A small toy rover's motor turns at 12,000 rpm, and this piece passes its 0.09 mN·m of stall torque to a crown gear at a third of that speed. Measured from the end of the motor's 0.8 mm shaft, positive toward the motor, the crown's 24 teeth (module 0.5) lie from -0.4 to +0.7 mm, with their pitch plane 2.1 mm beside the shaft's axis; a fixed ledge stands at +2.8 mm and the crown's hub at -2.8 mm. It is fitted by a child's hand, runs dry, and 100,000 are needed a year.

A third of the speed against 24 teeth means 8 teeth, with a 2.0 mm pitch radius. That leaves 0.1 mm of extra room to the crown's pitch plane. At a stall the teeth carry only 0.045 N (0.09 / 2.0), so speed and dry running decide the material: acetal, injection moulded.

The teeth are 2.6 mm long and reach past the crown's on both sides. A 0.9 mm flange closes the end toward the motor, carries the gate, and stays 0.3 mm short of the ledge.

The bore is blind and 2.5 mm deep, so the shaft's end sets the position. It is a hexagon 0.76 mm across flats: the flats crush on the 0.8 mm shaft, and the 1 mm of plastic under the tooth roots isn't stretched. A cone at the mouth guides the shaft in.

The model, in CadQuery:

```python
"""Motor pinion. z = 0 is its end away from the motor, and z points toward the motor; the shaft's end, the brief's datum, lies at z = 1."""

from math import acos, cos, degrees, pi, radians, sin, sqrt, tan
import cadquery as cq

LIGHT_GRIP = 0.04
FINE = 0.5
PRESSURE_ANGLE = 20
MOTOR_TEETH = 8
MOTOR_PINION_FACE, MOTOR_PINION_L, MOTOR_PINION_BORE_L = 2.6, 3.5, 2.5
MOTOR_SHAFT_D = 0.8


def polar(r, angle):
    return r * cos(radians(angle)), r * sin(radians(angle))


def involute(teeth, module, addendum=0.95, dedendum=1.2):
    """A spur gear's outline, with a tooth on +x."""
    thinning = 0.1 * module
    pitch = module * teeth / 2
    base, root, tip = pitch * cos(radians(PRESSURE_ANGLE)), pitch - dedendum * module, pitch + addendum * module
    thick = module * pi / 2 - thinning
    mid = (base + tip) / 2

    def roll(r):
        a = acos(min(base / r, 1))
        return tan(a) - a

    def at(r, flank, k):
        half = degrees(thick / (2 * pitch) + roll(pitch) - roll(r))
        return polar(r, 360 * k / teeth + flank * half)

    gear = cq.Workplane("XY").moveTo(*at(root, 1, -1))
    for k in range(teeth):
        gear = (
            gear.lineTo(*at(root, -1, k))
            .lineTo(*at(base, -1, k))
            .threePointArc(at(mid, -1, k), at(tip, -1, k))
            .lineTo(*at(tip, 1, k))
            .threePointArc(at(mid, 1, k), at(base, 1, k))
            .lineTo(*at(root, 1, k))
        )
    return gear.close()


def crush_hole(d, mouth, floor, grip):
    """A six-sided hole for a round pin of that diameter: the flats crush, and the wall round them isn't stretched."""
    lead = 0.35
    flats = (
        cq.Workplane("XY", origin=(0, 0, floor))
        .polygon(6, 2 * (d - grip) / sqrt(3))
        .extrude(mouth - floor)
    )
    funnel = (
        cq.Workplane("XZ")
        .polyline([(0, mouth), (d * 0.58 + 0.05, mouth), (d / 2 - 0.1, mouth - lead), (0, mouth - lead)])
        .close()
        .revolve(360, (0, 0, 0), (0, 1, 0))
    )
    return flats.union(funnel)


face, top = MOTOR_PINION_FACE, MOTOR_PINION_L
disc = cq.Workplane("XY", origin=(0, 0, face)).circle(2.45).extrude(top - face)

result = (
    involute(MOTOR_TEETH, FINE)
    .extrude(face)
    .union(disc)
    .cut(crush_hole(MOTOR_SHAFT_D, top, top - MOTOR_PINION_BORE_L, LIGHT_GRIP))
)
```
